Job: hold a vibrating glass density cell still and at an even temperature, up to 80 °C.

- Datum: the cell's axis at the glass's front end; y runs back along the axis.
- Glass: 24.8 across, 110 long. Its first 14 must stand free, inside an insulating cap 44 square.
- The cap is held by M3 screws at (16, 16) and (-16, -16), seen from the front.
- The glass's front part must be bonded rigidly; its rear end must be free to slide.
- A plug head closes the rear, at y 110, with M3 screws 16 either side of the axis and 18 above it.
- Below: a 40 x 40 Peltier element, its face 25 under the axis and its middle at y 76.5. Four M4 screws on a 54 square round it each pull 210 N through springs.
- More mass helps: it keeps the cell's root at rest.

Even heat and a still root both favour a heavy metal that conducts well. Brass C360 does this and cuts cleanly; the block weighs about 1.5 kg. It is milled from bar, then stood on each end for the bores.

The body is 44 x 50 and 96 long, from y 14 to 110. A flange 64 wide and 8 thick along its foot takes the four clamping screws outside the element.

The through bore is 25. From the front it opens to 27.8 over 29.6: the first 27 hold a sleeve of resin 1.5 thick round the glass, and the rest seats an O-ring of 24 x 2 that dams the resin. The same ring in a 2.6 deep seat centres the rear end, squeezed by (2 - 1.5) / 2 = 25%. There the glass can slide, because brass grows about 0.07 mm more than glass between room temperature and 80 °C.

The part in build123d (millimetres):

```python
"""Cell block. About the cell's axis, from the glass's front."""

from build123d import *

PITCH = {3: 0.5, 4: 0.7, 5: 0.8, 6: 1, 10: 1.5}
CLEAR = {3: 3.4, 4: 4.5, 5: 5.3}
HOST_W = 330
PANEL_PROUD = 6
PANEL_T = 2.5
POCKET_DEEP = 22
CELL_Y = -HOST_W / 2 - PANEL_PROUD + POCKET_DEEP + PANEL_T
CELL_BLOCK, CELL_FLANGE, CELL_BORE = (44, 96, 50), (64, 8), 25
CELL_OUT = 14
CELL_RING_SEAT = (27.8, 2.6)
CEMENT_L = 27
CELL_L = CELL_OUT + CELL_BLOCK[1]
CELL_CAP_BOLTS = [(16, 16), (-16, -16)]
SINK_Y = -70
CLAMP_HOLES = 27
Y = Vector(0, 1, 0)
Z = Vector(0, 0, 1)
HANGING = (Align.CENTER, Align.CENTER, Align.MAX)
CUT = Mode.SUBTRACT


def corners(a, b, about=(0, 0)):
    return [(about[0] + i * a, about[1] + j * b) for i in (-1, 1) for j in (-1, 1)]


def on_y(y, points):
    return [(x, y, z) for x, z in points]


def on_z(z, points):
    return [(x, y, z) for x, y in points]


def facing(point, way):
    return Plane(origin=point, z_dir=way).location


def slab(x, y, z, mode=Mode.ADD):
    with Locations((min(x), min(y), min(z))):
        Box(abs(x[1] - x[0]), abs(y[1] - y[0]), abs(z[1] - z[0]), align=Align.MIN, mode=mode)


def drilled(points, way, diameter, depth):
    """Holes that enter at the points, from the side that way points to."""
    with Locations(*[facing(p, way) for p in points]):
        Cylinder(diameter / 2, depth, align=HANGING, mode=CUT)


def tapped(points, way, size, depth):
    """Blind threads, with the tap drill three pitches deeper."""
    drilled(points, way, size, depth)
    drilled(points, way, size - PITCH[size], depth + 3 * PITCH[size])


def shifted(points, by):
    return [(a + by[0], b + by[1]) for a, b in points]


CLAMP_BOLTS = corners(CLAMP_HOLES, CLAMP_HOLES)
CELL_CLAMP_Y = SINK_Y - CELL_Y
HEAD_BOLTS = [(-16, 18), (16, 18)]

wide, long, high = CELL_BLOCK
with BuildPart() as block:
    slab((-wide / 2, wide / 2), (CELL_OUT, CELL_L), (-high / 2, high / 2))
    slab((-CELL_FLANGE[0] / 2, CELL_FLANGE[0] / 2), (CELL_OUT, CELL_L), (-high / 2, CELL_FLANGE[1] - high / 2))
    drilled([(0, CELL_OUT, 0)], -Y, CELL_BORE, long)
    drilled([(0, CELL_OUT, 0)], -Y, CELL_RING_SEAT[0], CEMENT_L + CELL_RING_SEAT[1])
    drilled([(0, CELL_L, 0)], Y, *CELL_RING_SEAT)
    drilled(on_z(-high / 2, shifted(CLAMP_BOLTS, (0, CELL_CLAMP_Y))), -Z, CLEAR[4], CELL_FLANGE[1])
    tapped(on_y(CELL_OUT, CELL_CAP_BOLTS), -Y, 3, 9)
    tapped(on_y(CELL_L, HEAD_BOLTS), Y, 3, 7)

result = block.part
```
